Behind the chest of a talking toy, a 20 mm loudspeaker needs a holder that sends its sound forward and hides it from view. All positions are from the speaker's centre and the front of its flat rim, which is 1.6 mm wide; the cone inside the rim needs room to move forward. The chest carries a closed ring with a 19.4 mm bore, whose end face lies 1.0 mm ahead of the rim, and sound must not leak past it into the body. Beyond it are three slots, 1.4 mm high, at 2.0, 4.8 and 7.6 mm above centre and 9.6, 6.2 and 9.6 mm long. The toy is made 200,000 times a year and has to survive a 1 m fall.

One turned shape can hold the speaker, centre itself in the ring and close the view. On its back a tray, 20.2 mm across and 1.2 deep, takes the speaker's rim. With 0.1 mm of play a side it only centres the speaker; glue all round the rim holds it in a fall and seals it. In front a 19.2 mm spigot enters the ring, and the shoulder round it lies on the ring's end face, where cement seals the full circle.

Inside the rim the floor is dished by 0.7 mm for the cone, and 1.2 mm thick. Seven 2.6 mm holes, with 1.0 mm between neighbours, let the sound out: 7 x 5.31 = 37 mm², a little more than the three slots' 34, so the baffle isn't the bottleneck. At 2.4 mm they would give only 32. A 2 mm square port partly in line with the top slot could make up for that, but it would bare a strip of the speaker, 2 mm wide and 0.9 mm high, and a thin pin could enter there. The holes all lie below the lowest slot, so one who looks straight in there sees a plain wall. The lowest slot is some 4 mm ahead of it, though: from about 20° above, the upper row begins to show, and a slanted pin could reach it. As a toy on a table is mostly seen from above, a thin blue cloth, 17 mm across and open to sound, is glued by its edge to the front of the floor, over all the holes, before the baffle goes into the ring. The holes reach 7.3 mm from the centre, which leaves at least 1.2 mm all round for the glue. The cloth hides the speaker from there too, but won't stop a pin.

ABS moulds this in a plain two-part tool and cements well.

CAD program (build123d, mm):

```python
"""Speaker baffle. The blue wall behind the chest slots: a tray for the speaker. Its dished middle gives the cone room, and is the spigot in the shell's ring.
The origin is the speaker's centre, at the front of its rim; z points forward and y up."""

from build123d import *

RIB = 1.0
FIT = 0.1  # a side, round a piece that only lies in its seat
LEAD = 0.3  # chamfers that lead a shaft or a peg in

SPEAKER_RING_BORE, CONE_ROOM, BAFFLE_T = 19.4, 0.7, 1.2  # the ring seals the baffle to the chest, round all three slots
# All below the lowest slot; a thin blue cloth, 17 across, is glued over them in front
BAFFLE_HOLES, BAFFLE_HOLE_D = [(-5.4, -1.4), (-1.8, -1.4), (1.8, -1.4), (5.4, -1.4), (-3.6, -4.8), (0, -4.8), (3.6, -4.8)], 2.6
SPEAKER_D = 20
SPEAKER_RIM = 1.6

r, spigot = SPEAKER_D / 2, SPEAKER_RING_BORE / 2 - FIT
dish, rim, face = r - SPEAKER_RIM, r + FIT + RIB, CONE_ROOM + BAFFLE_T
with BuildPart() as baffle:
    with BuildSketch(Plane.XZ):
        Polygon((0, CONE_ROOM), (dish, CONE_ROOM), (dish, 0), (r + FIT, 0), (r + FIT, -1.2), (rim, -1.2), (rim, RIB), (spigot, RIB),
                (spigot, face - LEAD), (spigot - LEAD, face), (0, face), align=None)
    revolve(axis=Axis.Z)

    with Locations(*BAFFLE_HOLES):
        Cylinder(BAFFLE_HOLE_D / 2, r, mode=Mode.SUBTRACT)

result = baffle.part
```
